A sheet-steel rocker, 1.5 mm thick at this point, swings 5° on a fixed steel journal of 5.86 mm each time a servo engages. It needs a bearing in its 8 mm hole that carries about 150 N across the journal and never binds, since only a light spring drops the rocker. Counted from the sheet's front face, the journal's fixed shoulder is 0.8 mm in front and a rotating hub is 2.7 mm behind. Grease is unlikely to be renewed here. Make 400 a year.

Bare 1.5 mm sheet would give the journal a narrow, rough edge to turn on. A bronze bush widens it to 2.8 mm within the 3.5 mm between shoulder and hub, with 0.3 mm free in front and 0.4 mm behind.

The seat is 8.03 mm and 2.3 mm long, so it fills the sheet and stands 0.8 mm out behind. A collar of 10 × 0.5 mm stops it at the front face. With a 6 mm bore the wall is only 1 mm, and pressing closes it by about 0.025 mm; the 0.14 mm of initial play leaves over 0.1 mm, so the rocker stays free.

Between the chamfers, pressure is about 150 / (5.86 × 2.2) = 12 MPa, modest for phosphor bronze that moves only at engagement. Seat and bore are turned in one chucking to keep the thin wall even.

The model, in CadQuery:

```python
"""Front pivot bush. z = 0 is the seat's rear end and z runs forward; the sheet's front face lies at z = 2.3."""

import cadquery as cq

EDGE = 0.3
STUD_D = 6
FRONT_PIVOT_BUSH = (8, 2.3, 10, 0.5)
PIVOT_PRESS = 0.03

seat_d, seat_length, flange_d, flange_length = FRONT_PIVOT_BUSH

seat = (
    cq.Workplane("XY")
    .circle((seat_d + PIVOT_PRESS) / 2)
    .extrude(seat_length)
    .edges("<Z")
    .chamfer(EDGE)
)

flange = (
    cq.Workplane("XY", origin=(0, 0, seat_length))
    .circle(flange_d / 2)
    .extrude(flange_length)
    .edges("<Z or >Z")
    .chamfer(flange_length / 4)
)

# both mouths of the bore are chamfered
bush = (
    seat.union(flange)
    .faces(">Z")
    .workplane(origin=(0, 0, 0))
    .hole(STUD_D)
    .edges(cq.selectors.RadiusNthSelector(0))
    .chamfer(EDGE)
)

result = bush
```
